- Where it sits: under a drone's motor housing, holding the tube of a spray nozzle straight down.
- Datum: the housing's flat lower boss, 36 mm across, on the motor's axis; heights negative downward.
- Boss: four M3 threads, 6 mm deep, on a 26.5 mm circle, for M3 × 8 socket screws with 5.5 mm heads.
- Tube: carbon, 16 mm outside and 14 mm inside, with its upper end at −19.5 and its lower end at −158.5. A side opening for the hose begins at −53.5 and must stay free.
- Load: tube and nozzle, about 40 g, doubled in landings, sideways too; vibration from the rotor.
- Spray and rinse water.
- Make 400 a year.

A thin carbon tube takes no thread, so it is bonded into a deep socket. The piece is turned from 6061 bar, flange and socket in one. It is then anodised, and the glue covers the tube's cut end too, because wet carbon corrodes bare aluminium that it touches.

The socket is bored 16.1 mm from −19.5 to −49.5, which ends 4 mm above the hose's opening. Over those 30 mm, the 0.1 mm of bonding play can tilt the tube by only about 0.5 mm at its lower end. At the top the bore narrows to 14 mm, the tube's own inside, and the tube butts on that step.

The socket is 19 mm outside. The flange is 34 mm across and 3 mm thick, so an M3 × 8 screw enters the boss by 5 of its 6 mm. The screw heads clear the socket by 1 mm. The load, about 1 N low on the tube, makes only some 0.2 N m.

CAD program (CadQuery, mm):

```python
"""Nozzle mount. Its origin is on the boss's face; LID_BOSS_Z, MOUNT_END and DROP_FROM count from a level 16.5 mm above it."""

import cadquery as cq

GLUE = 0.1  # play on the diameter of a bonded seat
CLEAR = {2.5: 2.8, 3: 3.4, 4: 4.5}  # clearance holes
LID_BOSS_Z = -16.5
MOUNT_D = 34
MOUNT_T = 3
MOUNT_PCD = 26.5
MOUNT_SOCKET_D = 19
MOUNT_END = -66
DROP_D = 16
DROP_BORE = 14
DROP_FROM = -36

length, socket, seat = LID_BOSS_Z - MOUNT_END, MOUNT_SOCKET_D / 2, (DROP_D + GLUE) / 2
mount = (
    cq.Workplane("XZ")
    .polyline([
        (DROP_BORE / 2, 0), (MOUNT_D / 2, 0), (MOUNT_D / 2, -MOUNT_T), (socket, -MOUNT_T), (socket, 0.3 - length), (socket - 0.3, -length),
        (seat + 0.3, -length), (seat, 0.3 - length), (seat, DROP_FROM - LID_BOSS_Z), (DROP_BORE / 2, DROP_FROM - LID_BOSS_Z)])
    .close()
    .revolve(360, (0, 0), (0, 1))
    .faces(">Z")
    .workplane(origin=(0, 0, 0))
    .polarArray(MOUNT_PCD / 2, 45, 360, 4)
    .hole(CLEAR[3], MOUNT_T)
)

result = mount
```
